Between a small motor and a carousel, two belt stages share one upright shaft. Design that shaft; 250 are needed a year.

Heights in mm from the underside of the lower bearing:

- Two 608 bearings (8 mm bore, 7 wide) with a spacer fill 0 to 24. A lock nut M8 x 1, 9.2 high, clamps their inner rings from above.
- A 60-tooth pulley, bore 8, lies from -24.5 to -14.2. Its M3 set screw is at -19.35.
- A 20-tooth pulley, bore 8, reaches from -44.2 to -25.5, with a hub down to -51.2 that holds its M3 set screw.
- Both pulleys go on from below.
- In a jam the upper belt pulls 52 N, the lower one 155 N at -34.85, at right angles to each other. The torque between the pulleys is 1.5 N m.

Both pulleys hang below the bearings, so bending decides. At the middle of the lower bearing the 155 N belt has a lever of 38.4 mm and the 52 N belt 22.9 mm. Together that is 6.1 N m, or 120 MPa in an 8 mm shaft, about half the yield of stainless 303. It happens only in a jam.

The shaft is turned from 303 bar, 86.5 mm long. A collar of 11 mm runs from -14.2 to 0: its top carries the lower bearing's inner ring, its underside sets the height of the large pulley. Above it the journal is 8.00 mm with the M8 x 1 thread at its end. Below it the shaft is 7.98 mm, so the pulleys slide on. A milled flat 0.5 mm deep runs up from the lower end past both set screws. It carries the torque and keeps burrs from jamming the pulleys. It stops short of the collar, where the section stays full.

The model, in build123d:

```python
"""Countershaft, upright as in use; the underside of the lower bearing lies on z = 97."""

from build123d import *

PLATE_TOP = 94
BLOCK_H = 27
BLOCK_SHOULDER = 3
SHAFT_END = 11
COUNTER_Z, COUNTER_COLLAR_Z, COUNTER_FLAT_TOP = 45.5, 82.8, 80


def block(x0, x1, y0, y1, z0, z1):
    return Solid.make_box(x1 - x0, y1 - y0, z1 - z0, Plane((x0, y0, z0)))


def turned(profile):
    """A profile of (radius, z) revolved about Z."""
    with BuildPart() as part:
        with BuildSketch(Plane.XZ):
            Polygon(*profile, align=None)
        revolve(axis=Axis.Z)
    return part.part


COUNTER_SEAT_Z, COUNTER_NUT_Z = PLATE_TOP + BLOCK_SHOULDER, PLATE_TOP + BLOCK_H
COUNTER_TOP, COUNTER_R, FLAT = COUNTER_NUT_Z + SHAFT_END, 3.99, 0.5
COUNTER_PROFILE = [(0, COUNTER_Z), (3.5, COUNTER_Z), (COUNTER_R, COUNTER_Z + 0.5), (COUNTER_R, COUNTER_COLLAR_Z), (5.5, COUNTER_COLLAR_Z), (5.5, COUNTER_SEAT_Z), (4, COUNTER_SEAT_Z),
                   (4, COUNTER_TOP - 0.7), (3.3, COUNTER_TOP), (0, COUNTER_TOP)]

with BuildPart() as shaft:
    add(turned(COUNTER_PROFILE))
    add(block(-5, FLAT - COUNTER_R, -4, 4, COUNTER_Z, COUNTER_FLAT_TOP), mode=Mode.SUBTRACT)  # flat for the set screws

result = shaft.part
```
